A robot's tool shaft hangs beside the ball screw that lifts it, and this part joins the two. Heights are from the lower face of the shaft's bearing.

- Shaft bearing: 15 x 28 x 10 mm, put in from below and clamped by a 44 mm ring with four M3 screws on a 36 mm circle. No end play is allowed. A 25 mm locknut on the shaft stands on the inner race.
- Ball nut, 62 mm away: 24 mm body; flange 26 x 36 mm, seated at +6, with four M3 screws at 17 x 28 mm. It must find its own place sideways before it is tightened.
- A cover overhead has a 37 mm hole over the shaft, with its rim at +15. An overrun lifts the part 5 mm beyond its working top.
- Thrust: 225 N at up to 1.1 m/s. A full-speed overrun, about 2.4 kN, counts as a crash after which the part may be replaced.
- Low mass matters.
- 1,200 a year.

Everything here is lifted with the payload, so I choose aluminium, milled from a block in two set-ups: the bearing's seat from below, the nut's face from above.

The plate is 10 mm thick at most. The bearing needs more height than that, so a 32.5 mm boss rises round it and ends in a 2 mm lip, against which the clamp ring presses the outer race. On an overrun the boss enters the cover's 37 mm hole with 2.25 mm to spare all round.

The nut's bore is 24.4 mm, which gives its 24 mm body 0.2 mm of room each way to settle. Behind it only 0.8 mm of metal would remain, so the bore is opened there by a 14 mm mouth.

The offset makes 225 x 62 = 14,000 N mm. Beside the bearing the section modulus is about 140 mm³, so the stress is 100 MPa, against a yield of 276. A full-speed overrun is ten times that load and will bend the bridge; it is then replaced.

The thrust reverses at every stroke, so fatigue counts more than yield: polished bars of 6061-T6 endure about 97 MPa over 500 million reversals. With the inertia of motor and screw counted in, the thrust moves about 9 kg, of which 5.5 kg hang on the bridge. It therefore feels 225 x 5.5 / 9 = 138 N each way, or 61 MPa. The factor of 1.6 between the two must cover the milled surface, its anodising and the tapped holes, which can use it up. So a bridge has to pass an endurance run at full thrust and payload before the series starts.

The part in build123d (millimetres):

```python
"""Bridge; z = 0 is the plate's underside, 1.5 below the lower face of the shaft's bearing."""

import math
from types import SimpleNamespace as Sizes
from build123d import *

def polar(r, angle, about=(0, 0)):
    return about[0] + r * math.cos(math.radians(angle)), about[1] + r * math.sin(math.radians(angle))


def circle_of(pcd, count, start=0):
    return [polar(pcd / 2, start + 360 * k / count) for k in range(count)]


def grid(dx, dy, about=(0, 0)):
    return [(about[0] + i * dx / 2, about[1] + j * dy / 2) for i in (-1, 1) for j in (-1, 1)]


ARM2 = 150
LEAD_IN = 0.5
SCREW_OFFSET = 62
BRIDGE_H = 10
BRIDGE_NOSE_R = 21
BRIDGE_BLOCK = (26, 37)
BRIDGE_R, BRIDGE_MOUTH, BRIDGE_STEP_X, NUT_SEAT = 5, 14, 23, 7.5
BRIDGE_BOSS_D, BRIDGE_LIP, BRIDGE_LIP_D = 32.5, 2, 26  # on an overrun the boss rises into the cover's eye
TOP_BEARING = (15, 28, 10)
CLAMP = Sizes(d=44, t=3, bore=26, recess=1.5, gap=0.25, holes=circle_of(36, 4, 45))  # the gap stays open, so that the screws (0.6 N m, thread-locked) press on the outer ring
BALL_NUT = Sizes(d=24, length=30, flange=(26, 36), flange_t=8, holes=(17, 28), sink=3.5)
BALL_NUT_BORE = BALL_NUT.d + 0.4  # the nut finds its place while the stroke is run by hand, and is tightened then
BEARING_FOOT = CLAMP.t - CLAMP.recess
UP = (Align.CENTER, Align.CENTER, Align.MIN)


def half_section(*corners):
    """The sketch of a round piece, from its corners as (diameter, z)."""
    with BuildSketch(Plane.XZ) as sketch:
        with BuildLine():
            Polyline(*[(d / 2, z) for d, z in corners], close=True)
        make_face()
    return sketch.sketch


def symmetric(start, *steps):
    """An outline that is symmetric about x, from its +y half: each step is (point, radius), 0 for a straight."""
    with BuildSketch() as sketch:
        with BuildLine():
            for point, radius in steps:
                RadiusArc(start, point, radius) if radius else Line(start, point)
                start = point
            mirror(about=Plane.XZ)
        make_face()
    return sketch.sketch


def level(sketch, z):
    return sketch.moved(Location((0, 0, z)))


def rod(d, z0, z1, at=((0, 0),), mode=Mode.ADD, plane=Plane.XY):
    with Locations(plane), Locations(*[(x, y, min(z0, z1)) for x, y in at]):
        Cylinder(d / 2, abs(z1 - z0), align=UP, mode=mode)


def bore(d, z0, z1, at=((0, 0),), plane=Plane.XY):
    rod(d, z0, z1, at, Mode.SUBTRACT, plane)


def block(size, at, mode=Mode.ADD):
    with Locations(at):
        Box(*size, align=UP, mode=mode)


def seat(d, mouth, floor, at=(0, 0)):
    """A bore with a lead-in chamfer at its mouth."""
    way = math.copysign(LEAD_IN, floor - mouth)
    section = half_section((0, mouth), (d + 2 * LEAD_IN, mouth), (d, mouth + way), (d, floor), (0, floor))
    revolve(section.moved(Location(at)), Axis((*at, 0), (0, 0, 1)), mode=Mode.SUBTRACT)


def strip(x0, x1):
    with BuildSketch() as plan:
        with Locations(((x0 + x1) / 2, 0)):
            Rectangle(x1 - x0, 2 * ARM2)
    return plan.sketch


BALL_NUT_SCREWS = grid(*BALL_NUT.holes, (SCREW_OFFSET, 0))
BEARING_TOP, NOSE_Z = BEARING_FOOT + TOP_BEARING[2], CLAMP.t + CLAMP.gap
BOSS_TOP, NUT_STEP_X = BEARING_TOP + BRIDGE_LIP, SCREW_OFFSET - BALL_NUT.flange[0] / 2 - 1


def bridge_plan():
    end, half = SCREW_OFFSET + BRIDGE_BLOCK[0] / 2, BRIDGE_BLOCK[1] / 2
    with BuildSketch() as plan:
        add(symmetric((-BRIDGE_NOSE_R, 0), ((0, BRIDGE_NOSE_R), BRIDGE_NOSE_R), ((end - BRIDGE_BLOCK[0], half), 0), ((end, half), 0), ((end, 0), 0)))
        fillet(plan.vertices().group_by(Axis.X)[-1], BRIDGE_R)
    return plan.sketch


with BuildPart() as bridge:
    extrude(bridge_plan(), BRIDGE_H, dir=(0, 0, 1))
    # Nose: the bearing goes in from below, against a lip
    rod(BRIDGE_BOSS_D, BRIDGE_H, BOSS_TOP)
    extrude(strip(-2 * BRIDGE_NOSE_R, BRIDGE_STEP_X), NOSE_Z, mode=Mode.SUBTRACT)
    bore(BRIDGE_LIP_D, NOSE_Z, BOSS_TOP)
    seat(TOP_BEARING[1], NOSE_Z, BEARING_TOP)
    bore(3, NOSE_Z, BRIDGE_H, CLAMP.holes)
    # Fork: the ball nut's flange lies on a step
    extrude(level(strip(NUT_STEP_X, 2 * SCREW_OFFSET), NUT_SEAT), BRIDGE_H - NUT_SEAT, mode=Mode.SUBTRACT)
    seat(BALL_NUT_BORE, NUT_SEAT, 0, (SCREW_OFFSET, 0))
    block((BALL_NUT_BORE, BRIDGE_MOUTH, NUT_SEAT), (SCREW_OFFSET + BALL_NUT_BORE / 2, 0, 0), Mode.SUBTRACT)
    bore(3, 0, NUT_SEAT, BALL_NUT_SCREWS)

result = bridge.part
```
